In the left column of a sheet metal shear, a slider 38 mm wide carries one end of the blade beam up and down, and this bar backs the two bronze gibs in front of it. With x outward from the frame's inner face, y rearward from the slider's front face and z up from the floor, the fixed gib is 17 thick and 140 long about z 675 (two M8 at x 21, 110 apart), and the adjustable one, whose back is at y -13, hangs on an M20 x 1.5 sleeve at x 34, z 1010, with an 8 mm locating pin at x 13, z 955. The column's front plate begins at y -35 and stands above z 820; below z 810 the bar is welded along x 0 to the table's end plate, which is 20 thick and runs forward from y -15. A tray is screwed on top at z 1120 (M8, x 35), below z 750 a connecting rod sweeps the space beyond x 44, and the slider presses forward with up to 10 kN; 60 are needed a year.

Up to 10 kN must go from the gibs into the frame, in the 22 mm between the front plate and the adjustable gib. A 20 mm plate of S235 fits there with 2 mm to spare, and gives the M20 x 1.5 sleeve a full 20 mm of thread.

The bar runs from z 560 to 1120. Above z 760 it is 70 wide; below that only 40, which leaves the connecting rod 4 mm. The inner corner of the step has a radius of 15, so that no sharp notch sits where the section changes.

The outline is laser cut, then holes are drilled, reamed and tapped. The fixed gib cannot be adjusted, so its seat decides how the slider stands. I therefore mill that seat, 2 mm deep, only after welding, in one setting with the lower blade's seat.

The part in build123d (millimetres):

```python
"""Left front guide.

x runs outward from the frame's inner face and z up from the floor, but y runs forward from the middle of the bar's thickness,
which lies 25 in front of the slider's front face. The gibs are on the -y side.
"""

from math import ceil, radians, sin, tan
from build123d import *

Y = Vector(0, 1, 0)
Z = Vector(0, 0, 1)
LEFT, RIGHT = SIDES = (-1, 1)
CUT = Mode.SUBTRACT
PITCH = {4: 0.7, 6: 1, 8: 1.25, 10: 1.5, 12: 1.75, 16: 2, 20: 2.5}  # ISO 261 coarse threads
CORE = {4: 3.3, 6: 5, 8: 6.8, 10: 8.5, 12: 10.2, 16: 14}  # ISO 2306 tap drills
PIN_FIT = 0.02
FRAME_W = 80
WALL = 10
POCKET = FRAME_W - WALL
COLUMN_TOP = 1120
SLIDER_X = (2, 40)
GUIDE_T = 20
GUIDE_BOTTOM = 560
GUIDE_STEP_Z = 760
GIB_MIDDLE = sum(SLIDER_X) / 2
GIB_PIN_D = 8
GIB_PIN_X = 13
GIB_PIN_DROP = 55
LOWER_GIB = (140, 110)
GIB_SEAT = 2
FRONT_GIB_Z = 1010
LOWER_GIB_Z = 675
ADJUSTER_X = 34
ADJUSTER_D = 20


def block(x, y, z, mode=Mode.ADD):
    """A box between two values on each axis."""
    with Locations((min(x), min(y), min(z))):
        Box(abs(x[1] - x[0]), abs(y[1] - y[0]), abs(z[1] - z[0]), align=Align.MIN, mode=mode)


def about(size, middle=0):
    return middle - size / 2, middle + size / 2


def facing(point, way, x_dir=None):
    """A place whose z points along way."""
    return Plane(point, x_dir=x_dir, z_dir=way).location


def rounds(points, way, d, length, mode=Mode.ADD):
    """Cylinders that start at the points and run along way."""
    with Locations(*[facing(point, way) for point in points]):
        Cylinder(d / 2, length, align=(Align.CENTER, Align.CENTER, Align.MIN), mode=mode)


def drill(points, way, d, depth):
    rounds(points, way, d, depth, CUT)


def tap(points, way, thread, depth):
    """Blind threads; their core holes are three pitches deeper."""
    drill(points, way, thread, depth)
    drill(points, way, CORE[thread], depth + ceil(3 * PITCH[thread]))


def outline(points):
    """A face from corners (u, v) or (u, v, radius)."""
    spots, ends, edges = [Vector(*p[:2]) for p in points], [], []
    for k, (point, spot) in enumerate(zip(points, spots)):
        radius = point[2] if len(point) > 2 else 0
        back, on = (spots[k - 1] - spot).normalized(), (spots[(k + 1) % len(spots)] - spot).normalized()
        half = radians(back.get_angle(on)) / 2
        ends.append((spot + back * radius / tan(half), spot + on * radius / tan(half)))
        if radius:
            edges.append(Edge.make_three_point_arc(ends[k][0], spot + (back + on).normalized() * (radius / sin(half) - radius), ends[k][1]))
    edges += [Edge.make_line(ends[k - 1][1], ends[k][0]) for k in range(len(ends))]
    return Face(Wire(edges))


def along_y(section, span, mode=Mode.ADD):
    """Extrudes a section drawn in (x, z)."""
    extrude(Plane.XZ.offset(-min(span)) * section, abs(span[1] - span[0]), dir=Y, mode=mode)


def guide_holes(adjusters):
    """Threads for the gib's sleeves at these heights, the locating pin's hole below the first, and the tray's thread on top."""
    drill([(ADJUSTER_X, -GUIDE_T / 2, z) for z in adjusters], Y, ADJUSTER_D, GUIDE_T)
    drill([(GIB_PIN_X, -GUIDE_T / 2, adjusters[0] - GIB_PIN_DROP)], Y, GIB_PIN_D - PIN_FIT, GUIDE_T)
    tap([(POCKET / 2, 0, COLUMN_TOP)], -Z, 8, 16)


side = LEFT

with BuildPart() as bar:
    narrow = SLIDER_X[1]
    along_y(outline([(0, GUIDE_BOTTOM), (narrow, GUIDE_BOTTOM), (narrow, GUIDE_STEP_Z, 15), (POCKET, GUIDE_STEP_Z),
                     (POCKET, COLUMN_TOP), (0, COLUMN_TOP)]), about(GUIDE_T))
    block((0, narrow), (side * (GUIDE_T / 2 - GIB_SEAT), side * GUIDE_T / 2), (GUIDE_BOTTOM, LOWER_GIB_Z + LOWER_GIB[0] / 2), CUT)
    guide_holes([FRONT_GIB_Z])
    drill([(GIB_MIDDLE, -GUIDE_T / 2, z) for z in about(LOWER_GIB[1], LOWER_GIB_Z)], Y, 8, GUIDE_T)

result = bar.part
```
